- Function: one of two equal side plates that carry a pair of track wheels and swing on a common pin.
- Datum: the pin's axis. The pin is 50 mm across.
- Wheel axles: ends 40 mm across, 174 mm to each side and 164 mm below. A 72 mm washer presses on the plate round each.
- Two 45 mm stop bars run between the plates, 96 mm from the pin and 40 degrees either side of straight down. Their ends need a seat 11.5 mm deep in each plate.
- Against the inner face, a 76 mm thrust washer surrounds the pin. On the outer face, an M10 screw 46 mm below the pin holds the pin's locking tab.
- Load on each plate: 29 kN at one axle, or 42 kN when 29 kN also pushes the wheel sideways, and 65 kN from a stop bar at the end of the swing.
- Stones and packed mud.
- 1,280 a year.

The plate links three bores and must take a hard knock at the stops. I use 20 mm S355, laser cut. The pin's bore, the axle bores and the pockets are then machined in one holding, because their spacing sets whether the wheels run parallel.

The stop bars sit in blind pockets, 45.3 mm across and 12 mm deep, so the two plates trap them and no weld is needed. At 65 kN the pocket's wall sees about 140 MPa behind its lead-in. That leaves 8 mm of plate outside the bar.

The outline is a triangle with hollow sides. The ends have a 36 mm radius, equal to the washers', and the top has 46 mm, enough to back the thrust washer. The flanks are hollowed to R330, which saves weight and still leaves almost 12 mm of steel beside each pocket. The lower edge is hollowed to R850.

The bores have 1 mm lead-ins on the inner face, where axles and bars enter. Every plate gets the M10 hole, so one part serves both sides.

The model, in FreeCAD:

```python
"""Bogie plate."""

import math
import FreeCAD as App
import Part
from FreeCAD import Vector

AXLE_HALF, AXLE_DROP = 174, 164  # a road axle from its pivot
LEAD = 1  # lead-in chamfer
PLATE_T = 20
PLATE_TOP_R = 46
PLATE_END_R = 36
PLATE_SIDE_R = 330
PLATE_BELLY_R = 850
STOP_D, STOP_REACH, STOP_ANGLE, STOP_POCKET, STOP_PLAY = 45, 96, 40, 12, 0.3  # two stop bars, each so far from the pivot and from plumb
PIN_D = 50
FLAG_REACH = 46
FLAG_SCREW = 10
ROAD_SPIGOT = 40  # the axle's end


def polar(radius, degrees):
    return radius * math.cos(math.radians(degrees)), radius * math.sin(math.radians(degrees))


STOP_BARS = [polar(STOP_REACH, s * STOP_ANGLE - 90) for s in (-1, 1)]


def headings(circles):
    """The direction, in degrees, in which a band leaves each circle for the next."""
    pairs = zip(circles, circles[1:] + circles[:1])
    return [math.degrees(math.atan2(b[1] - a[1], b[0] - a[0]) - math.asin(max(-1, min(1, (b[2] - a[2]) / math.dist(a[:2], b[:2]))))) for a, b in pairs]


def touch(circle, heading):
    dx, dy = polar(circle[2], heading - 90)
    return Vector(circle[0] + dx, circle[1] + dy, 0)


def band(circles):
    """The outline of a band laid anticlockwise round circles (x, y, radius); a negative radius is a hollow, 0 a corner."""
    ways = headings(circles)
    edges = []
    start = touch(circles[-1], ways[-1])
    for circle, before, after in zip(circles, ways[-1:] + ways, ways):
        if start.distanceToPoint(touch(circle, before)) > 0.01:
            edges.append(Part.LineSegment(start, touch(circle, before)).toShape())
            start = touch(circle, before)
        if circle[2]:
            sweep_angle = (after - before) % 360 - 360 * (circle[2] < 0)
            edges.append(Part.Arc(start, touch(circle, before + sweep_angle / 2), touch(circle, after)).toShape())
            start = touch(circle, after)
    return Part.Wire(edges)


def hollow(a, b, radius):
    """The hollow of that radius between two circles of a band."""
    reach, span = radius + a[2], math.dist(a[:2], b[:2])
    lean = math.acos((reach**2 + span**2 - (radius + b[2]) ** 2) / (2 * reach * span))
    dx, dy = polar(reach, math.degrees(math.atan2(b[1] - a[1], b[0] - a[0]) - lean))
    return a[0] + dx, a[1] + dy, -radius


top, left, right = (0, 0, PLATE_TOP_R), (-AXLE_HALF, -AXLE_DROP, PLATE_END_R), (AXLE_HALF, -AXLE_DROP, PLATE_END_R)
outline = band([top, hollow(top, left, PLATE_SIDE_R), left, hollow(left, right, PLATE_BELLY_R), right, hollow(right, top, PLATE_SIDE_R)])
plate = Part.Face(outline).extrude(Vector(0, 0, PLATE_T))

holes = [Part.makeCylinder(PIN_D / 2, PLATE_T)]
holes += [Part.makeCylinder(ROAD_SPIGOT / 2, PLATE_T, Vector(x, y, 0)) for x, y, _ in (left, right)]
holes += [Part.makeCylinder((STOP_D + STOP_PLAY) / 2, STOP_POCKET, Vector(x, y, PLATE_T - STOP_POCKET)) for x, y in STOP_BARS]
for hole in holes:
    plate = plate.cut(hole)

rims = [e for e in plate.Edges if e.isClosed() and e.CenterOfMass.z > PLATE_T - 0.01]
plate = plate.makeChamfer(LEAD, rims)
plate = plate.cut(Part.makeCylinder(FLAG_SCREW / 2, PLATE_T, Vector(0, -FLAG_REACH, 0)))

result = plate
Part.show(result)
```
